When the manipulator's arm brakes, the upper strand of each drive belt can go slack and drop. Something must catch it before it reaches the deck or, under one belt, the gear rack. Two a unit, 120 a year.

Heights count from the arm's deck, a 10 mm aluminium plate 1,490 mm long. The belt is 50 mm wide and its teeth run 39 mm up. A clamp on the belt travels along it and reaches down to 33 mm. The rack stands 20 mm high under the belt's inner edge. Between the rack's back and a row of access holes in the deck there is a strip 32 mm wide. The belt's idlers begin 760 mm either side of the deck's middle. A slack belt weighs about 5 N and slides over the guide at up to 1.1 m/s.

The top has to lie above the rack's 20 mm and below the clamp's 33 mm. A 30 mm square tube does that: it catches the belt 10 mm above the rack and lets the clamp pass 3 mm over it. Its width also fits the 32 mm strip.

The load is only the belt's own weight, so a 2 mm wall is plenty and adds little to an arm that is accelerated on every stroke. I take 6063 tube and have it anodised, since the belt's teeth slide on it.

It is sawn to 1,460 mm, which leaves 30 mm to the idlers at each end. Four M6 screws hold it down. Each goes in through a 13 mm hole in the top wall and clamps only the bottom wall, so the tube isn't crushed and no head stands in the belt's way.

CAD program (FreeCAD, mm):

```python
"""Belt guide. It lies along x; the origin is in the middle of the tube, 15 mm above the deck."""

import FreeCAD as App
import Part
from FreeCAD import Vector


def row(count, pitch):
    return [(k - (count - 1) / 2) * pitch for k in range(count)]


CLEARANCE = {3: 3.4, 4: 4.5, 5: 5.5, 6: 6.6, 8: 9, 10: 11, 12: 13.5}  # ISO 273 medium
GUIDE_L = 1460
GUIDE_W = 30
GUIDE_H = 30
GUIDE_WALL = 2
GUIDE_SCREWS = row(4, 460)


def rounded_bar(length, width, height, radius):
    """A bar along x, centred on the origin, with its long edges rounded."""
    bar = Part.makeBox(length, width, height, Vector(-length / 2, -width / 2, -height / 2))
    long_edges = [e for e in bar.Edges if e.BoundBox.XLength > length / 2]
    return bar.makeFillet(radius, long_edges)


def drill(shape, points, d, depth):
    """Drill down from each of the points."""
    return shape.cut([Part.makeCylinder(d / 2, depth, p, Vector(0, 0, -1)) for p in points])


guide = rounded_bar(GUIDE_L, GUIDE_W, GUIDE_H, GUIDE_WALL + 1)
guide = guide.cut(rounded_bar(GUIDE_L, GUIDE_W - 2 * GUIDE_WALL, GUIDE_H - 2 * GUIDE_WALL, 1))

screw_points = [Vector(x, 0, GUIDE_H / 2) for x in GUIDE_SCREWS]
guide = drill(guide, screw_points, CLEARANCE[6], GUIDE_H)
guide = drill(guide, screw_points, 13, GUIDE_WALL)

result = guide.removeSplitter()
Part.show(result)
```
